- Upright at the hinge side of a door in an outdoor machine room's wall. It fills the 152.5 mm between the door opening (left) and the next wall panel (right).
- Datum: outer wall face, floor level.
- Hinge: five 4.8 mm rivets in the door-side face, 17 mm behind the wall face, at heights 177.5, 667.5, 1,157.5, 1,647.5 and 2,137.5.
- Next panel: 5 mm pilot holes for 6.3 mm screws, 24 mm behind the face, at 200, 980, 1,765 and 2,545.
- Floor: one M10 thread at mid-width, 25 mm outside the face; the row of panels may drift a few millimetres.
- Inner lining: lies 75 mm behind the face, with 4.8 mm rivets 24 mm from the door-side edge at 100, 1,372.5 and 2,645.
- Top rail rests at 2,745; door header above 2,195 and sill below 60 join the door side.
- Carries a door of about 30 kg; outdoors.
- 120 a year.

The jamb has to be a wall panel and a door post at once, so I fold it as an open-backed box from 2.5 mm 5052 aluminium. It is laser-cut and bent, which needs no tool of its own at 120 a year.

Both side flanges are 75 mm deep, which brings the lining to its plane. The left one takes the hinge rivets directly. Only that flange has a 40 mm return lip, because only there is the lining riveted. The right flange stays plain, and the open back, 110 mm wide, lets a driver reach the four seam screws through their 7 mm holes.

The foot turns outward 45 mm, so its bolt is reached from outside. Its slot is 14 × 20, long way along the wall, and gives an M10 bolt 5 mm each way for drift. A 60 mm ledge on top carries the rail. Inside bends of 3 mm keep the corner notches to 7 mm.

The model, in build123d:

```python
"""Hinge jamb."""

from math import dist
from build123d import *

WALL_H = 2745
SCREW_CLEAR = 7
RIVET_HOLE = 5  # blind rivets 4.8
RELIEF = 1.5  # corner notches reach this far past a bend
FIT_SLOT = (14, 20)  # for the enclosure's M10 bolts, under large washers: it takes up the stack of the panels
SKIN = 2.5
WALL_D, LIP, FOOT, LEDGE = 75, 40, 45, 60
PANEL_R = 3  # the usual punch for 2.5 mm 5052-H32; it keeps the corner notches small
NOTCH = SKIN + PANEL_R + RELIEF
NARROW_W = 305
JAMB_W = 152.5
DOOR_H = 2135
SILL_H = 60
EDGE = 24  # screws and rivets from a panel's edge
SEAM_Z = (200, 980, WALL_H - 980, WALL_H - 200)
LINER_END = 100  # the liner's rivets, from the panel's top and bottom
FOOT_BOLT_OUT = -25
FOOT_BOLT_END = 25
DOOR_Z = SILL_H + DOOR_H / 2
HINGE_RIVET_Y, HINGE_RIVET_Z, HINGE_STAGGER = 17, (-980, -490, 0, 490, 980), 30
CUT = Mode.SUBTRACT
WAY = {"X": (1, 0, 0), "Y": (0, 1, 0), "Z": (0, 0, 1)}
BOTH = (-1, 1)


def across(axis, at):
    return {"X": Plane.YZ.offset(at), "Y": Plane.XZ.offset(-at), "Z": Plane.XY.offset(at)}[axis]


def grid(us, vs):
    return [(u, v) for u in us for v in vs]


def face_of(outline):
    """A face from corners (u, v) or (u, v, radius)."""
    points = [p[:2] for p in outline]
    clockwise = sum(a[0] * b[1] - b[0] * a[1] for a, b in zip(points, points[1:] + points[:1])) < 0
    with BuildSketch() as sketch:
        Polygon(*(points[::-1] if clockwise else points), align=None)
        for r in {p[2] for p in outline if len(p) > 2 and p[2]}:
            fillet([v for v in sketch.vertices() if any(p[2:] == (r,) and dist(p[:2], (v.X, v.Y)) < 1e-4 for p in outline)], r)
    return sketch.face()


def prisms(axis, outlines, start, end, mode=Mode.ADD):
    faces = [face_of(outline) for outline in outlines]
    with BuildSketch(across(axis, min(start, end))) as sketch:
        add(faces)
    extrude(sketch.sketch, abs(end - start), dir=WAY[axis], mode=mode)


def prism(axis, outline, start, end, mode=Mode.ADD):
    prisms(axis, [outline], start, end, mode)


def rounds(axis, d, start, end, at=((0, 0),), bore=0, mode=Mode.ADD):
    with BuildSketch(across(axis, min(start, end))) as sketch:
        with Locations(*at):
            Circle(d / 2)
            if bore:
                Circle(bore / 2, mode=CUT)
    extrude(sketch.sketch, abs(end - start), dir=WAY[axis], mode=mode)


def holes(axis, d, start, end, at=((0, 0),)):
    if at:
        rounds(axis, d, start, end, at, mode=CUT)


def fit_slots(start, end, at):
    with BuildSketch(across("Z", start)) as sketch:
        with Locations(*at):
            SlotOverall(*FIT_SLOT[::-1])
    extrude(sketch.sketch, end - start, mode=CUT)


def folded(axis, path, t, start, end, r=None):
    """Sheet of thickness t to the left of a path, with bends of inside radius r (one thickness if left out)."""
    r = r or t
    lefts = [((a[1] - b[1]) / dist(a, b), (b[0] - a[0]) / dist(a, b)) for a, b in zip(path, path[1:])]
    near, far = [], []
    for (u, v), m, n in zip(path, lefts[:1] + lefts, lefts + lefts[-1:]):
        reach, hand = t / (1 + m[0] * n[0] + m[1] * n[1]), m[0] * n[1] - m[1] * n[0]
        radii = (0, 0) if m == n else (r + t, r) if hand > 0 else (r, r + t)
        near.append((u, v, radii[0]))
        far.append((u + (m[0] + n[0]) * reach, v + (m[1] + n[1]) * reach, radii[1]))
    prism(axis, near + far[::-1], start, end)


def foot_bolts(w, middle=True):
    """Along a panel's foot: one at each seam, and one in the middle of a wide panel; a jamb has one."""
    return [0] if w == JAMB_W else [FOOT_BOLT_END - w / 2, *([0] if middle and w > NARROW_W else []), w / 2 - FOOT_BOLT_END]


FULL = (0, WALL_H)


def rivet_rows(span):
    low, high = span[0] + LINER_END, span[1] - LINER_END
    return (low, (low + high) / 2, high) if span == FULL else (low, high)


def wall_pan(w, span, foot_out, lips=BOTH, middle_bolt=True):
    """An open-backed box: side flanges, with a return lip where something is fastened to them; a ledge on top; a foot turned out or in."""
    (z0, z1), half = span, w / 2
    left, right = ([(side * (half - LIP), WALL_D)] if side in lips else [] for side in BOTH)
    folded("Z", [*left, (-half, WALL_D), (-half, 0), (half, 0), (half, WALL_D), *right], SKIN, z0 + NOTCH, z1 - NOTCH, PANEL_R)
    foot = [(0, z0 + SKIN), (-FOOT, z0 + SKIN)] if foot_out else [(0, z0), (LEDGE + 10, z0)]
    folded("X", [(LEDGE, z1), (0, z1), *foot], SKIN, NOTCH - half, half - NOTCH, PANEL_R)
    if foot_out:
        fit_slots(0, SKIN, grid(foot_bolts(w, middle_bolt), [FOOT_BOLT_OUT]))


def seam_holes(w, side, d, span=FULL):
    holes("X", d, side * w / 2, side * (w / 2 - SKIN), [(EDGE, z) for z in SEAM_Z if span[0] < z < span[1]])


def lip_holes(w, sides, d, heights):
    holes("Y", d, WALL_D - SKIN, WALL_D, grid([side * (w / 2 - EDGE) for side in sides], heights))


with BuildPart() as jamb:
    wall_pan(JAMB_W, FULL, True, [-1])
    seam_holes(JAMB_W, 1, SCREW_CLEAR)
    lip_holes(JAMB_W, [-1], RIVET_HOLE, rivet_rows(FULL))
    holes("X", RIVET_HOLE, -JAMB_W / 2, SKIN - JAMB_W / 2, [(HINGE_RIVET_Y, DOOR_Z + z + HINGE_STAGGER) for z in HINGE_RIVET_Z])

result = jamb.part
```
